In a robot's wrist joints this part passes the gear's torque, 29 N m lasting and 54 N m at peak, to the next link. Take the front of the output bearing as datum: the bearing (40 mm bore) reaches 10 mm back, and behind it come a 2.5 mm steel disc, 48 mm across, that clamps the bearing's inner ring, and then the gear's cup with a 13 mm centring spigot that ends 7 mm behind the datum and six M4 screws on 21 mm; in front, a seal runs on 48 mm up to a fixed retainer at 5 mm, and the link's collar (62 mm bore) covers 8 to 19 mm, with six radial M3 screws at 13.5 mm. Wires pass through the middle in a 10 mm way, the joint turns at up to 225°/s, and 200 pieces are needed a year.

All the torque goes through two rings of small screws, so the threads need a strong metal that is still light at the arm's end: 7075-T6, turned from bar.

The 40.01 mm journal is a light press fit in the bearing. It is just as long as the inner ring is wide, so the hub is shimmed to the measured ring, and its shoulder and the steel disc nip this. A 13 mm recess behind takes the cup's spigot, so cup and bearing share one axis. Six M4 screws pull through a 6 mm floor; at about 7 kN each they hold 6 × 7,000 × 0.15 × 0.0105 = 66 N m by friction, above the 54 N m peak.

The seal runs straight on the 48 mm land, at only 0.09 m/s. Even so, bare aluminium is too soft for it: with dust under the lip it wears into a groove, and grease gets out. So the land is hard-anodised 0.05 mm thick and then polished to Ra 0.4 µm. Half of the coat grows outward, so the land is turned to 47.95 mm and ends at 48 mm. All else is masked, so that fits and threads keep their sizes. The rim is 61.95 mm across and starts 1 mm above the retainer. Its wall is 15.5 mm thick, which gives the radial M3 threads full depth; each screw has 54 / 0.031 / 6 = 290 N sideways. A 31 mm pocket saves weight and gives room for the screw heads and wires.

CAD program (FreeCAD, mm):

```python
"""Small output hub."""

import math
import FreeCAD as App
import Part
from FreeCAD import Vector

FIT = 0.05  # play of a pilot, on the diameter, off the shaft
SEAT = 0.01  # interference of a bearing (k5 on the shaft, N6 in the housing) or an m6 dowel
LEAD = 0.5  # lead-in chamfer
TURN_GAP = 0.5  # between faces that turn against each other
PITCH = {2: 0.4, 2.5: 0.45, 3: 0.5, 4: 0.7, 5: 0.8, 6: 1, 8: 1.25, 10: 1.5, 12: 1.75}
CLEAR = {2: 2.4, 2.5: 2.9, 3: 3.4, 4: 4.5, 5: 5.5, 6: 6.6, 8: 9, 10: 11}
CUP_PILOT = 3

retainer, band, count = 5, 14, 6
roller, seal, retainer_m = (40, 65, 10), (48, 58, 4), 2.5
hub_d, pocket, hub_floor, radial_m, radial_screw = 62, 31, 6, 3, 12
boss, boss_m, boss_pcd = (13, 29, 3), 4, 21
tube = 10
WRIST_COLLAR = 74.5

top = retainer + band
collar = retainer + math.ceil(retainer_m + TURN_GAP)
radial_z = (collar + top) / 2
pilot_z = CUP_PILOT - roller[2]


def half(*corners):
    """Half the section of a round piece, from corners (diameter, z). A third value chamfers the corner."""
    corner_points = [Vector(c[0] / 2, 0, c[1]) for c in corners]
    points = []
    for k, (corner, p) in enumerate(zip(corners, corner_points)):
        if len(corner) == 2:
            points.append(p)
            continue
        size = corner[2]
        a = (corner_points[k - 1] - p).normalize()
        b = (corner_points[(k + 1) % len(corner_points)] - p).normalize()
        points += [p + a * size, p + b * size]
    return Part.Face(Part.makePolygon(points + [points[0]]))


def circle_of(d, count, z=0, start=0):
    """Points on a circle."""
    angles = [math.radians(start + 360 * k / count) for k in range(count)]
    return [Vector(d / 2 * math.cos(a), d / 2 * math.sin(a), z) for a in angles]


def drill(shape, places, d, depth):
    """Holes from places (point, direction)."""
    return shape.cut([Part.makeCylinder(d / 2, depth, point, direction) for point, direction in places])


def tap(shape, places, m, engaged):
    """Blind threads for screws that go in so far."""
    shape = drill(shape, places, m, engaged + 2 * PITCH[m])
    return drill(shape, places, m - PITCH[m], engaged + 4 * PITCH[m])


def radial_taps(shape, d, z):
    """Threads round a spigot for the screws of a link's collar."""
    places = [(p, Vector(-p.x, -p.y, 0)) for p in circle_of(d, count, z, 180 / count)]
    return tap(shape, places, radial_m, radial_screw - (WRIST_COLLAR - hub_d) / 2 + 0.5)


low, floor = -roller[2], hub_floor - roller[2]
under, journal = retainer + 1, roller[0] + SEAT
# The seal's land is hard-anodised and polished, with all else masked; its size here is the finished one.
section = half((tube + 0.5, pilot_z + LEAD), (boss[0], pilot_z + LEAD), (boss[0], low, 0.3),
               (journal, low, LEAD), (journal, 0), (seal[0], 0, LEAD), (seal[0], under),
               (hub_d - FIT, under, LEAD), (hub_d - FIT, top, 1), (pocket, top, pocket // 8),
               (pocket, floor), (tube + 0.5, floor))
hub = section.revolve(Vector(0, 0, 0), Vector(0, 0, 1), 360)
hub = drill(hub, [(p, Vector(0, 0, -1)) for p in circle_of(boss_pcd, count, floor)], CLEAR[boss_m], hub_floor)
hub = radial_taps(hub, hub_d, radial_z)

result = hub.removeSplitter()
Part.show(result)
```
